On a spraying drone each motor stands on a round arm tube, 35 mm in diameter. The mount is in two halves, and this is the upper one. The datum is where the rotor's axis crosses the tube's.

- The motor's flat underside has M4 threads at (±24, ±23.5) mm, along and across the arm. The screws come up through the lower half, which must stay 1 mm apart from this one.
- Three 4 mm leads run along the arm, 25.5 mm above the tube's axis, into a notch 6.5 mm high in the motor's underside.
- Room along the arm: 50 mm inward, 40 mm outward.
- The inner end anchors two M3 rods, 17.5 mm either side of the tube's axis and 17 mm above it.
- Loads: 225 N upward as a proof load, and 6 N·m about the rotor's axis.
- Light, corrosion resistant; 1,200 a year.

The section is the same from end to end, so an extruded profile sawn to 90 mm gives the tube's seat, the motor's seat and the hollows at once. The year's need is 108 m of profile. 6063 extrudes well in thin walls.

The leads fix the height. The seat must lie between 21 and 23.5 mm above the tube's axis for them to enter the notch, and I set it at 22.

The shelf is 56 mm wide and hollow, with 1.4 mm side walls. A solid web 16 mm wide, 4.5 mm thick at the tube's crown, carries the clamping force down to the tube. The screws stand 15.5 mm outside the web, and the motor's base, 9 mm thick, bridges that distance and presses on it. The screws stand close beside the side walls, but these are thin, so I limit the tightening torque to 1 N·m.

Two bosses in the section take the rods, tapped M3 from the inner end. The half ring stops 0.5 mm above the tube's middle, which is this half's share of the gap. Three 9 mm holes are drilled in each side.

CAD program (build123d, mm):

```python
"""Motor saddle. Origin where the rotor's axis crosses the arm's."""

from build123d import *

ROTOR_R = 650  # rotor axes from the centre
CLEAR = {3: 3.4, 4: 4.5}  # clearance holes
UP = (Align.CENTER, Align.CENTER, Align.MIN)
TUBE_D = 35
MOUNT_U, MOUNT_W, MOUNT_WALL, MOUNT_GAP = (600, 690), 56, 1.4, 1
SADDLE_H = 22
MOTOR_SCREW = (24, 23.5)  # M4, tightened crosswise to 1 N m, which leaves the mount's gap open
PORTHOLE_D, PORTHOLE_W = 9, 9  # three in each side of the saddle
TIE_ROD = (17.5, 17)
TIE_ROD_DEPTH = 10
TIE_BOSS = 5.5
SADDLE_WEB = 16


def both_sides(half):
    return [*half, *[(-x, y) for x, y in reversed(half)]]


def four(x, y):
    return [(-x, -y), (x, -y), (x, y), (-x, y)]


def facing(point, way):
    """A place whose z points along way."""
    return Plane(origin=point, z_dir=way).location


TO_X = Rot(0, 90, 0)  # turns z into +x


def saddle_section():
    """A hollow shelf on a half ring, with a web in the middle and two bosses for the tie rods."""
    with BuildSketch(Plane.YZ) as section:
        Polygon(*both_sides([(MOUNT_W / 2, MOUNT_GAP / 2), (MOUNT_W / 2, SADDLE_H)]), align=None)
        fillet(section.vertices(), 1)
        Circle(TUBE_D / 2, mode=Mode.SUBTRACT)
        with BuildSketch(mode=Mode.SUBTRACT) as void:
            Polygon(*both_sides([(MOUNT_W / 2 - MOUNT_WALL, MOUNT_GAP / 2 + MOUNT_WALL), (MOUNT_W / 2 - MOUNT_WALL, SADDLE_H - 1.6)]), align=None)
            Circle(TUBE_D / 2 + MOUNT_WALL, mode=Mode.SUBTRACT)
            Rectangle(SADDLE_WEB, 2 * SADDLE_H, mode=Mode.SUBTRACT)
            with Locations(*[(v, w + 5) for v, w in both_sides([TIE_ROD])]):
                SlotCenterToCenter(10, TIE_BOSS, rotation=90, mode=Mode.SUBTRACT)
            fillet(void.vertices().filter_by(lambda v: abs(v.Y - TIE_ROD[1]) > 0.01 and abs(v.Y - TIE_ROD[1] + TIE_BOSS / 2) > 0.01), 0.7)
    return section.sketch


PORTHOLES = [facing((u, side * MOUNT_W / 2, PORTHOLE_W), (0, -side, 0)) for u in (-MOTOR_SCREW[0], 0, MOTOR_SCREW[0]) for side in (-1, 1)]

with BuildPart() as saddle:
    extrude(Pos(MOUNT_U[0] - ROTOR_R) * saddle_section(), MOUNT_U[1] - MOUNT_U[0])
    with Locations(*four(*MOTOR_SCREW)):
        Cylinder(CLEAR[4] / 2, SADDLE_H, align=UP, mode=Mode.SUBTRACT)
    with Locations(*PORTHOLES):
        Cylinder(PORTHOLE_D / 2, 2 * MOUNT_WALL, align=UP, mode=Mode.SUBTRACT)
    with Locations(*[Pos(MOUNT_U[0] - ROTOR_R, v, w) * TO_X for v, w in both_sides([TIE_ROD])]):
        Cylinder(1.5, TIE_ROD_DEPTH + 2, align=UP, mode=Mode.SUBTRACT)
        Cylinder(1.25, TIE_ROD_DEPTH + 3.5, align=UP, mode=Mode.SUBTRACT)

result = saddle.part
```
